Inside a metal housing worn on the back, a circuit board's room must be shut off from a side passage that rain can reach, while a harness runs through.

- The passage narrows between two cast bosses with rounded crests, about 7 mm long in the harness's direction. The gap is 25.2 mm wide at the mouth and 24.5 at the floor, 20.3 mm deep.
- A flat plate is screwed over the mouth after the part is in.
- Harness: five round wires of 1.6 mm side by side, 8.4 mm over all across the gap, with their middle 3.7 mm below the mouth. It is pulled through by up to 30 mm when the wearer sets the width, and must not jam.
- Cast surfaces with draft; splashing water only, no pressure.
- 6,000 pieces a year.

The part must fill a cast gap whose size varies, and still let wires slide, so it should be soft and oversize. Silicone sheet does that, and a flat outline can be cut without a mould. It is 6 mm thick and cut by water jet, as a steel-rule die would leave its edges hollow.

The outline is 26.2 mm wide at the mouth and 25.5 at the floor, so each boss presses in by 0.5 mm. The sheet is centred on the bosses. It stands 0.5 mm out of the mouth, and the plate pushes it down onto the floor. Rounded corners of 1 mm help it in.

The thickness keeps the sheet from bowing under this squeeze. The bosses shorten it by 1 in 25.5 mm, or 3.9%, and a 6 mm sheet across 25.2 mm bows only at 0.822 × (6 / 25.2)² = 4.7% with edges free to turn; the plate and the floor hold its other two edges as well. A 3 mm sheet bows at 1.2%, so it would bulge along the harness and could slip off the rounded crests. With more squeeze, 3.2 in 28.4 mm or 11%, it would do so even if its edges couldn't turn, which only raises its limit to 4.7%.

One slot of 8.2 × 1.5 mm takes all five wires. It is 0.1 to 0.2 mm smaller than the row, enough to touch them and little enough to let them slide. Sheet of 6 mm grips them over twice the length that 3 mm would, and the plate's push closes the slot a little, so the 30 mm of travel must be tried both ways with the plate screwed on. The slot is closed, so the seal is threaded on before the harness is laid. Small gaps stay between round wires; against splashes I accept them, subject to a spray test.

CAD program (OpenSCAD, mm):

```openscad
// Bar seal. Shuts the main board's room between two bosses of the bar. It is threaded on the
// harness, which slides in its slot when the width is set.

$fn = 96;
eps = 0.01;

BAR_SEAL = [-0.5, 20.3, 13.1, 6];  // thick enough not to bow between the bosses
BAR_SEAL_MIDDLE = 1.5;  // the middle of the bosses, along the harness
BAR_SEAL_SLOT = [3.7, 8.2, 1.5];

module bar_seal_outline() {
    front = BAR_SEAL[0];
    back = BAR_SEAL[1];
    half = BAR_SEAL[2];
    r = 1;
    offset(r = r) offset(delta = -r)
        polygon([[front, -half], [back, 0.35 - half], [back, half - 0.35], [front, half]]);
}

// A slot along y, length overall
module slot(length, width) {
    hull()
        for (side = [-1, 1])
            translate([0, side * (length - width) / 2])
                circle(d = width);
}

translate([0, 0, BAR_SEAL_MIDDLE - BAR_SEAL[3] / 2])
    difference() {
        linear_extrude(BAR_SEAL[3])
            bar_seal_outline();
        translate([BAR_SEAL_SLOT[0], 0, -eps])
            linear_extrude(BAR_SEAL[3] + 2 * eps)
                slot(BAR_SEAL_SLOT[1], BAR_SEAL_SLOT[2]);
    }
```
